Users hold a roughness probe by its body, push it into a tester with 10 N and brush it clean in the workshop. The body needs a cover that comes off for resetting: it passes over the 7 mm plug from the rear and closes the 44 mm between a 10 mm flange in front and the plug's shoulder, within 12 mm across and as light as possible, since the whole probe may weigh 30 g. Behind the flange lies a round frame, 8.95 mm across and 40.5 mm long, then a collar 3.5 mm long with an M8 × 0.5 outside thread; from 4 to 12.2 mm behind the flange the measuring arm's keel, 2.2 mm wide, reaches 4.24 mm below the axis and must land on the cover after 0.12 mm in a knock, and 1,000 covers are made a year.

The collar already has a thread, so the cover is a plain tube that screws on to it and closes against the flange, with no fastener of its own. I turn it from aluminium tube, 10 mm outside and 44 mm long. It weighs about 690 mm³ × 0.0027 g = 1.9 g; steel would weigh nearly three times as much.

The 9 mm bore slides over the frame with 0.05 mm of play. It also sets the keel's stop: at 1.1 mm from the middle the bore lies 4.36 mm below the axis, 0.12 mm under the keel. The wall left is 0.5 mm, and the user's 10 N over its 14.9 mm² is only 0.7 MPa.

At the rear a lip 2.5 mm long carries five turns of the M8 × 0.5 thread. The bore narrows to 8.8 mm just ahead of the lip, 0.5 mm behind the frame's end, so the frame never meets the step.

The outside is satin anodised. The thread is masked, because a coating there would tighten the fit. Both outer edges have 0.15 mm chamfers.

The model, in FreeCAD:

```python
"""Sleeve. Screwed on dry, up to the flange."""

import FreeCAD as App
import Part
from FreeCAD import Vector

NOSE_L = 23
BODY_L = 46
BODY_D = 10
FLANGE_T = 2
FRAME_X, SHOULDER_X = NOSE_L + FLANGE_T, NOSE_L + BODY_L
SLEEVE_L, SLEEVE_CHAMFER = SHOULDER_X - FRAME_X, 0.15
SLEEVE_BORE, SLEEVE_DRILL, SLEEVE_RUNOUT = 9, 8.8, 0.5
COLLAR_D = 8
LIP_L = 2.5

sleeve = Part.makeCylinder(BODY_D / 2, SLEEVE_L)
rims = [e for e in sleeve.Edges if isinstance(e.Curve, Part.Circle)]
sleeve = sleeve.makeChamfer(SLEEVE_CHAMFER, rims)
sleeve = sleeve.cut(Part.makeCylinder(COLLAR_D / 2, SLEEVE_L + 2, Vector(0, 0, -1)))
sleeve = sleeve.cut(Part.makeCylinder(SLEEVE_DRILL / 2, SLEEVE_L - LIP_L))
sleeve = sleeve.cut(Part.makeCylinder(SLEEVE_BORE / 2, SLEEVE_L - LIP_L - SLEEVE_RUNOUT))

result = sleeve
Part.show(result)
```
